A corrugated conduit with cables and an air hose hangs in a loop from a robot's elbow. Its upper end needs a holder.
- The holder stands on a flat 6 mm steel strap with four 6.6 mm holes, at x = ±26 and y = ±23 mm. M6 × 16 screws come from below. The datum is the middle of this pattern on the strap's upper face.
- The conduit is 44 mm across and leaves toward +x, parallel to the strap.
- A split ring, 52 mm outside and 10 mm wide, grips the conduit's end. A rubber plug, 52 × 15 mm, follows behind it; both go in from the −x end.
- The moving loop pulls with up to 100 N along +x.
- Splashes; 50 a year.

At 50 a year a mould would not pay, and the shape is a thick block with a stepped bore. I sinter it from PA12 powder, which is tough and needs no tool.

The bore is 52 mm from the rear and narrows to 46 mm at x = 10. The conduit passes, but its ring stops at the shoulder. The shoulder's area is 462 mm², so 100 N presses with only 0.2 MPa. The bore's axis is 38 mm above the strap. That leaves 12 mm of plastic under the bore and 6 mm at the sides.

Screw threads in nylon would wear, so four holes, 8 mm wide and 12.7 mm deep, take heat-set M6 inserts. A narrower hole runs 4 mm further behind each. A 14 mm flange, 96 × 80 mm, stiffens the mouth where the conduit swings. The swinging conduit would chafe on a square edge, so the bore's edge at this mouth is rounded to a radius of 8 mm. The mouth opens to 62 mm at its face, with 7 mm of flange left below it.

The model, in build123d:

```python
"""Conduit holder."""

from collections import namedtuple
from build123d import *

CLEARANCE = {3: 3.4, 4: 4.5, 5: 5.5, 6: 6.6, 8: 9, 10: 11, 12: 13.5, 16: 17.5, 20: 22}
ADD = Mode.ADD
CUT = Mode.SUBTRACT
ON_AXIS = ((0, 0),)
LOW = (Align.CENTER, Align.CENTER, Align.MIN)
Screws = namedtuple("Screws", "points d length grip")  # a pattern of socket screws; grip: from under the head to the tapped face


def facing(way, x=0, y=0, z=0):
    """A plane at a point that looks along "+x", "-y" and so on. Its own x is X, or Y if it looks along x."""
    normal = [(1 if way[0] == "+" else -1) * (way[1] == axis) for axis in "xyz"]
    return Plane((x, y, z), x_dir=(0, 1, 0) if way[1] == "x" else (1, 0, 0), z_dir=normal)


def grid_of(xs, ys):
    return tuple((x, y) for x in xs for y in ys)


def both(size):
    return (-size, size)


def rounds(plane, d, z0, z1, points=ON_AXIS, mode=ADD):
    with Locations(*[plane.location * Pos(x, y, min(z0, z1)) for x, y in points]):
        Cylinder(d / 2, abs(z1 - z0), align=LOW, mode=mode)


def outline(corners, radius=0, plane=Plane.XY):
    """A sketch through corners (x, y) or (x, y, radius)."""
    area = sum(a[0] * b[1] - a[1] * b[0] for a, b in zip(corners, [*corners[1:], corners[0]]))
    with BuildSketch(plane) as sketch:
        Polygon(*[c[:2] for c in (corners if area > 0 else corners[::-1])], align=None)
        for c in corners:
            if r := (c[2] if len(c) > 2 else radius):
                fillet(sketch.vertices().sort_by_distance((c[0], c[1], 0))[0], r)
    return sketch.sketch


def piece(builder):
    """The one solid that a builder holds."""
    (solid,) = builder.solids()
    return solid


HOLDER_PAD_SCREWS = Screws(grid_of(both(18), both(18)), 8, 16, 6)
STRAP_T = HOLDER_PAD_SCREWS.grip
HOLDER_SCREWS = Screws(grid_of(both(26), both(23)), 6, 16, STRAP_T)
INSERT = (HOLDER_SCREWS.d, 8, 12.7)
CONDUIT_D, HOLDER_UP, HOLDER_LENGTH = 44, 38, 150
CONDUIT_RING = (CONDUIT_D, 52, 10)  # it grips the conduit's end, and is pulled against a shoulder in the holder
MOUTH_RADIUS = 8  # on the bore's edge where the conduit swings, so that it doesn't chafe

length = HOLDER_LENGTH
with BuildPart() as holder:
    extrude(outline([(-32, 0, 3), (32, 0, 3), (32, HOLDER_UP + 32, 18), (-32, HOLDER_UP + 32, 18)], plane=facing("+x", -length / 2)), length - 14)
    extrude(outline([(-48, 0, 3), (48, 0, 3), (48, HOLDER_UP + 42, 20), (-48, HOLDER_UP + 42, 20)], plane=facing("+x", length / 2 - 14)), 14)
    rounds(facing("+x", z=HOLDER_UP), CONDUIT_D + 2, -length / 2, length / 2, mode=CUT)
    rounds(facing("+x", z=HOLDER_UP), CONDUIT_RING[1], -length / 2, CONDUIT_RING[2], mode=CUT)
    fillet(holder.edges().filter_by(GeomType.CIRCLE).sort_by_distance((length / 2, 0, HOLDER_UP))[0], MOUTH_RADIUS)
    rounds(Plane.XY, INSERT[1], 0, INSERT[2], HOLDER_SCREWS.points, CUT)
    rounds(Plane.XY, CLEARANCE[HOLDER_SCREWS.d], 0, INSERT[2] + 4, HOLDER_SCREWS.points, CUT)

result = piece(holder)
```
